A toy robot's wheel gears need a cover that also carries the wheel. Datum: the wheel axis in the toy's middle plane, with u across, v up and w outward, in mm. The gear case's plate ends at w 15, with bosses of 4.6 × 1 for 2.2 mm screws at (-11.6, 20.2) and (0, -13.6). Gears of radius 7.3, 7.8 and 7.8 turn on 1.5 mm pins at (9.2, 9.0), (0.1, 12.4) and (-7.7, 6.4); they end at w 20.6, 23.1 and 27.1, and their pins at 25.5, 26.4 and 28.7. A fourth gear, of radius 7.8, sits on the axle, whose 6 mm collar spans w 27.2 to 28.2, with a 4.5 mm journal beyond. The motor's pinion, of radius 2.6, turns at (8.4, 0) and ends with its shaft at w 22.9. The body's wall, w 29.5 to 31.5, has an opening of 8.1 × 7.5; the wheel starts at 32.4. Round the lid's outer end the body is a drum of 23.3 mm inner radius, centred at (-2, 0) on the toy's left and at (2, 0) on its right; one lid serves both sides. A hand on the head loads the journal with 53 N. Make 400,000 yearly.

The lid closes the gears in, steadies their pins and carries the wheel's load into the body. Its chamber follows the four gears with 0.5 to 0.6 mm of room, which keeps the grease near the teeth, and leaves about 2.4 mm round the motor's pinion.

The body's drum comes nearest on the toy's left. A full corner by the first pin would reach 14.33 + 9.04 = 23.37 mm from the drum's centre, about 0.07 mm into the wall. So the outside of that corner is cut back by 0.3 mm above w 25; lower down the body is wider. The cut runs round the drum's centre and ends at a radius of 23.06 mm, which leaves 23.3 - 23.06 = 0.24 mm of room and a wall of 0.97 mm.

Three posts reach down to 0.15 mm above the gears. They hold each gear at its height and take the pin's free end in a bore with 0.06 mm of play and a wide mouth, so that the lid finds all three pins when it is pushed on. Recesses on the case's two bosses bring it within 0.05 mm of its place, and the pins' bores, with only 0.03 mm a side, set it.

The axle runs in a plain 4.7 mm bore, 3.6 mm long, of which 3.2 mm bears behind the lead-in. Under 53 N that is 53 / (4.5 × 3.2) = 3.7 MPa, which ABS takes standing still, as it yields near 40 MPa. Driving, the 300 g toy's own weight puts only about 2 N on the bore: 0.15 MPa at 16 mm/s (70 rpm), or 0.002 MPa m/s, an easy load. Running under the hand's 53 N would make 0.06 MPa m/s, too much for plain ABS for long, so a child who leans on the toy while it drives wears the bore. Grease the bore at assembly, with a grease that is safe for ABS, to slow this wear. The step at its inner end stops the axle's collar, so the wheel can't be pulled out. Outside, an 8 × 7.4 mm block fills the body's opening and can't turn in it. The part is moulded from its rim up, with all cavities open one way.

The part in FreeCAD (millimetres):

```python
"""Gear lid."""

import math
import FreeCAD as App
import Part
from FreeCAD import Vector

WALL = 2
DRAFT = 0.7
SEATED = 0.1
LEAD_IN = 0.4  # at the mouth of a seat that has to find its pin
CLEAR_D = 2.4
BOSS_D = 4.6
WELL_OUTER_D = 7.2
BODY_HALF = 31.5
AXLE_PLAY = 0.2
JOURNAL_D = 4.5
COLLAR, COLLAR_D, COLLAR_T, AXLE_FLOAT = 27.2, 6, 1, 0.2  # inside the lid: it holds the wheel in, and the output gear is pressed up to it
MODULE = 0.5
SHIFT = 0.45
END_PLAY = 0.15
STAGES = [(8, 28), (9, 30), (9, 30), (10, 30)]  # pinion and wheel, from the motor on
LAYERS = [(16.2, 18), (18.5, 20.5), (21, 23), (24, 27)]  # the wheels pass each other with room for their end play; the last stays 0.9 clear of the motor's shaft with the wheel pushed in
MOTOR_AT, FIRST_ANGLE, THIRD_ANGLE = 8.4, 85, 140
PLATE, PLATE_TOP, CHAMBER_TOP, LID_TOP, CASE_WALL = 13.5, 15, 27.4, 28.8, 1.4
PIN_D = 1.5
PIN_LENGTH = 12
PIN_PLAY = 0.06
PIN_FEET = (PLATE, 14.4, 16.7)
LID_SCREWS = [(-11.6, 20.2), (0, -13.6)]
LID_EAR_T = 2.6
JOURNAL = (8, 7.4)
DRUM_U, DRUM_INNER_R, DRUM_GAP, DRUM_FOOT = -2, 23.3, 0.2, 25  # the body's drum on the toy's left, where the lid comes nearest to it


def post(start, end, d, draft=DRAFT):
    """A boss, pin or hole of diameter d at start, which narrows toward end by its draft."""
    start = Vector(*start)
    way = Vector(*end) - start
    length = way.Length
    if draft:
        return Part.makeCone(d / 2, d / 2 - length * math.tan(math.radians(draft)), length, start, way)
    return Part.makeCylinder(d / 2, length, start, way)


def polar(r, angle):
    return Vector(r * math.cos(math.radians(angle)), r * math.sin(math.radians(angle)), 0)


def outline(circles, z):
    """The wire at height z that runs counterclockwise round the circles, each a centre and a radius."""
    touches = []
    for (a, ra), (b, rb) in zip(circles, circles[1:] + circles[:1]):
        across = b - a
        out = math.degrees(math.atan2(across.y, across.x) - math.acos((ra - rb) / across.Length))
        touches.append((a + polar(ra, out), b + polar(rb, out), b, rb, out))
    edges = []
    for (start, end, centre, r, out), following in zip(touches, touches[1:] + touches[:1]):
        middle = centre + polar(r, out + (following[4] - out) % 360 / 2)
        edges += [Part.LineSegment(start, end).toShape(), Part.Arc(end, middle, following[0]).toShape()]
    wire = Part.Wire(edges)
    wire.translate(Vector(0, 0, z))
    return wire


def block(circles, start, end, draft=0):
    """A solid with that outline at height start, which narrows toward end by its draft."""
    if not draft:
        return Part.Face(outline(circles, start)).extrude(Vector(0, 0, end - start))
    inset = abs(end - start) * math.tan(math.radians(draft))
    narrowed = [(centre, r - inset) for centre, r in circles]
    return Part.makeLoft([outline(circles, start), outline(narrowed, end)], True, True)


def bar(start, end, width, height, r, draft=DRAFT):
    """A pad of that section round the z axis, which narrows from start toward end by its draft."""
    x, y = width / 2 - r, height / 2 - r
    corners = [(x, -y), (x, y), (-x, y), (-x, -y)]
    return block([(Vector(u, v, 0), r) for u, v in corners], start, end, draft)


def gear_centres():
    """Motor, first, second and third compound gear, and axle."""
    spans = [MODULE * sum(stage) / 2 for stage in STAGES]
    motor, third = Vector(MOTOR_AT, 0, 0), polar(spans[3], THIRD_ANGLE)
    first = motor + polar(spans[0], FIRST_ANGLE)
    across = third - first
    second = first + polar(spans[1], math.degrees(math.atan2(across.y, across.x) - math.acos(across.Length / 2 / spans[1])))
    return [motor, first, second, third, Vector(0, 0, 0)]


def tip_radius(teeth):
    return MODULE * (teeth / 2 + (0.8 + SHIFT if teeth < 17 else 1 - SHIFT))


def bored(start, end, d, lead=0.15, at=(0, 0)):
    """A bore along z with a lead-in at its start, which is so much wider on each side."""
    taper = 35
    depth = lead / math.tan(math.radians(taper)) * (1 if end > start else -1)
    return post((*at, start), (*at, end), d, 0).fuse(post((*at, start), (*at, start + 1.05 * depth), d + 2 * lead, taper))


def gear_span(k):
    """From where to where compound gear k runs on its pin."""
    return LAYERS[k][0], LAYERS[k + 1][1] + 0.1


def chamber(grown):
    """The circles of the outline round the gears."""
    circles = [(centre, tip_radius(wheel) + 0.5 + grown) for centre, (_, wheel) in zip(gear_centres()[1:], STAGES)]
    return [circles[3], (Vector(MOTOR_AT, 0, 0), 5 + grown), *circles[:3]]


centres = gear_centres()
lid = block(chamber(CASE_WALL), PLATE_TOP, LID_TOP, 0.55)

# The corner by the first pin is cut back to clear the body's drum
start, end = (DRUM_U, 0, DRUM_FOOT), (DRUM_U, 0, LID_TOP + 1)
lid = lid.cut(post(start, end, 2 * DRUM_INNER_R + 4, 0).cut(post(start, end, 2 * (DRUM_INNER_R - DRUM_GAP), 0.55)))

for u, v in LID_SCREWS:
    screw = Vector(u, v, 0)
    inward = (screw - centres[2] * 0.5).normalize() * -4
    ear = block([(screw, WELL_OUTER_D / 2), (screw + inward, WELL_OUTER_D / 2)], PLATE_TOP, PLATE_TOP + LID_EAR_T)
    lid = lid.fuse(ear).removeSplitter()
lid = lid.cut(block(chamber(0.12), PLATE_TOP, CHAMBER_TOP, 0.55))
for u, v in LID_SCREWS:
    lid = lid.cut(bored(PLATE_TOP, PLATE_TOP + 1, BOSS_D + SEATED, 0.3, (u, v)))
    lid = lid.cut(post((u, v, PLATE_TOP), (u, v, LID_TOP), CLEAR_D, 0))

# The journal that the body's shells hold, with the axle's outer bearing and the seat of its collar
lid = lid.fuse(bar(LID_TOP, BODY_HALF - WALL - 0.15, JOURNAL[0] + 3, JOURNAL[1] + 3, 2, 0))
lid = lid.fuse(bar(LID_TOP, BODY_HALF + 0.5, *JOURNAL, 1, 0.55)).removeSplitter()
thrust = COLLAR + COLLAR_T + AXLE_FLOAT
lid = lid.cut(post((0, 0, CHAMBER_TOP), (0, 0, thrust), COLLAR_D + 0.6, 0))
lid = lid.cut(bored(thrust, BODY_HALF + 0.5, JOURNAL_D + AXLE_PLAY, 0.3))

# Posts that hold the pins' ends and keep each gear in its layer
for k, (centre, foot) in enumerate(zip(centres[1:], PIN_FEET)):
    u, v, low = centre.x, centre.y, gear_span(k)[1] + END_PLAY
    lid = lid.fuse(post((u, v, LID_TOP), (u, v, low), 4.2)).removeSplitter()
    lid = lid.cut(bored(low, foot + PIN_LENGTH + 0.2, PIN_D + PIN_PLAY, LEAD_IN, (u, v)))

result = lid.removeSplitter()
Part.show(result)
```
